- Return electrode of a charged-spray nozzle. The live capillary's tip is about 75 mm in front of it, at up to 8 kV; the current is at most 0.1 mA.
- It sits on a plastic sleeve of 9.95 mm diameter, in a space 8.5 mm long between two shoulders.
- A return lead ends in a solder tag: a ring 4.2 mm across and 0.3 mm thick, for an M2 screw 3 mm long. The screw must not reach the sleeve, which holds live liquid.
- Sharp edges would start a discharge.
- Pesticide mist settles on it, and it is wiped clean.
- 5 a year.

Mist, wiping and a steady voltage call for a metal that does not corrode: stainless steel 316. The ring is turned, its 10 mm bore reamed for a thin film of glue on the sleeve, and then blackened. It fills the 8.5 mm space, so both shoulders locate it.

The outside is 17 mm, with 0.9 mm chamfers on both outer edges to ease the field there.

The tag needs a flat seat. I mill one 8.1 mm from the axis, which makes it 5.1 mm wide, enough for the 4.2 mm tag. An M2 thread goes through the wall below it, 3.1 mm thick. The 3 mm screw loses 0.3 mm in the tag, so it ends 0.4 mm short of the sleeve. With less than 2.7 mm of wall it would press on the plastic that insulates the liquid.

The flat also cuts 0.4 mm into the chamfers, so at the middle of each of its ends 0.5 mm of the 0.9 mm is left. Of a 0.5 mm chamfer only 0.1 mm would be left, which is almost a sharp edge. The burr that milling leaves on the flat's edges is polished off before the ring is blackened.

The part in OpenSCAD (millimetres):

```openscad
// Ring electrode.

$fn = 96;

RING_EDGE = 0.9;  // chamfers, of which the flat leaves 0.5; polish its edges after milling
ROOT_SOCKET = [10, 6];
RIB_L = 8.5;
RING_D = 17;
RING_FLAT = 8.1;
RING_SCREW = 2;  // the solder tag is screwed on a flat
eps = 0.01;

// z outward along the tag's screw, y toward the ring's rear end, which is at z = 0
module ring_face() {
    translate([0, RING_FLAT, RIB_L / 2]) rotate([-90, 0, 0]) children();
}

r = RING_D / 2;
bore = ROOT_SOCKET[0] / 2;

difference() {
    rotate_extrude()
        polygon([
            [bore, 0], [r - RING_EDGE, 0], [r, RING_EDGE],
            [r, RIB_L - RING_EDGE], [r - RING_EDGE, RIB_L], [bore, RIB_L]
        ]);
    ring_face() {
        translate([-RING_D / 2, -RIB_L, 0]) cube([RING_D, 2 * RIB_L, 1]);
        translate([0, 0, -RING_FLAT]) cylinder(d = RING_SCREW, h = RING_FLAT + eps);
    }
}
```
